The flight controller, radio and two satellite receivers of a drone, 0.3 kg together, need a common shelf in the tail. All positions are aft of the aircraft's centre and to each side of its centre line. Two frame blocks support the shelf, with M4 threads at 148.5 by 66.7 mm and 171.5 by 99 mm, and arm leads rise through 20 mm bushes at 152.4 by 88 mm. The flight controller rides on four soft dampers, at 144 and 192 mm aft and 45 mm to each side, whose necks suit 7 mm holes in 2 mm sheet. The radio, on the centre line, and the receivers, 62 mm to each side, have M3 threads in their undersides at 229 and 259 mm. Side walls are 216 mm apart and a bulkhead ends at 122 mm. Yearly need: 150.

The dampers' necks settle the thickness at 2 mm, and that is ample for 0.3 kg. I cut the shelf by laser from 5052 sheet. It stays flat, so there is no bending and no tool to pay for.

It runs from the bulkhead at 122 mm to 282 mm aft, 23 mm past the last unit screws. At 214 mm wide it leaves 1 mm to each wall, and it narrows to 170 mm at the tail.

Each unit gets holes for its own fixing: four of 7 mm for the dampers, which are pulled through, and six of 3.4 mm, so that the radio and receivers are screwed on from below before the shelf goes in. Four 4.5 mm holes hold it to the frame, and two of 20 mm take the leads' bushes. Between the dampers a window of 60 x 66 mm saves about 21 g.

The part in build123d (millimetres):

```python
"""Rear deck."""

import math
from build123d import *

SIDES = (1, -1)
CLEAR = {2.2: 2.5, 2.5: 2.9, 3: 3.4, 4: 4.5, 5: 5.5, 6: 6.6, 10: 11}
LEVELS = {"front": (30, 469, 450), "middle": (90, 587, 335), "rear": (150, 528, 495)}  # the arms' spars: bearing, height, and a radius that is not used here
SHEET = 2
WALL_X = 240
BULKHEAD_X = 122
DECK_SCREW_AT = (162, -16.5)
WIRE_R = 176
WIRE_HOLE = 20
LOCK_R = 198
DECK_X, DECK_Y, DECK_TIP_Y = {"front": 296, "rear": 282}, 107, 85
PILOT_X = -168
PILOT_DAMPERS = (24, 45)
RADIO_X = -244
RECEIVER_Y = 62
UNIT_SCREW_X = 15
DAMPER_NECK = 7


def corners(x, y):
    return [(a * x, b * y) for a in SIDES for b in SIDES]


def pierce(points, d):
    """Cuts round holes in the sketch that is being built."""
    add([Pos(*point) * Face(Wire.make_circle(d / 2)) for point in points], mode=Mode.SUBTRACT)


SLANT = math.radians(LEVELS["front"][0])
SPAR_WAY, SPAR_SIDE = Vector(math.cos(SLANT), math.sin(SLANT)), Vector(-math.sin(SLANT), math.cos(SLANT))
WIRE_AT, LOCK_AT, DECK_SCREW = SPAR_WAY * WIRE_R, SPAR_WAY * LOCK_R, SPAR_WAY * DECK_SCREW_AT[0] + SPAR_SIDE * DECK_SCREW_AT[1]
FRONT_Z, MIDDLE_Z, REAR_Z = (height for _, height, _ in LEVELS.values())
ENDS = {"front": (1, FRONT_Z), "rear": (-1, REAR_Z)}  # which way along x, and the height of the spars
PILOT_FEET = [(PILOT_X + x, y) for x, y in corners(*PILOT_DAMPERS)]
UNIT_SCREWS = [(RADIO_X + a * UNIT_SCREW_X, y) for y in (0, RECEIVER_Y, -RECEIVER_Y) for a in SIDES]
DECK_SCREWS = [(p.X, b * p.Y) for p in (DECK_SCREW, LOCK_AT) for b in SIDES]
end = "rear"
holes = [(PILOT_FEET, DAMPER_NECK), (UNIT_SCREWS, CLEAR[3])]
windows = [(PILOT_X, 60, 66)]

way, _ = ENDS[end]
with BuildPart() as sheet:
    with BuildSketch() as outline:
        half = [(BULKHEAD_X, DECK_Y), (WALL_X, DECK_Y), (DECK_X[end], DECK_TIP_Y)]
        Polygon(*[(way * x, -way * y) for x, y in half], *[(way * x, way * y) for x, y in half[::-1]], align=None)
        fillet(outline.vertices(), 5)
        pierce([(way * x, y) for x, y in DECK_SCREWS], CLEAR[4])
        pierce([(way * WIRE_AT.X, b * WIRE_AT.Y) for b in SIDES], WIRE_HOLE)
        for points, d in holes:
            pierce(points, d)
        for x, length, width in windows:
            with Locations((x, 0)):
                RectangleRounded(length, width, 10, mode=Mode.SUBTRACT)
    extrude(amount=SHEET)

result = sheet.part
```
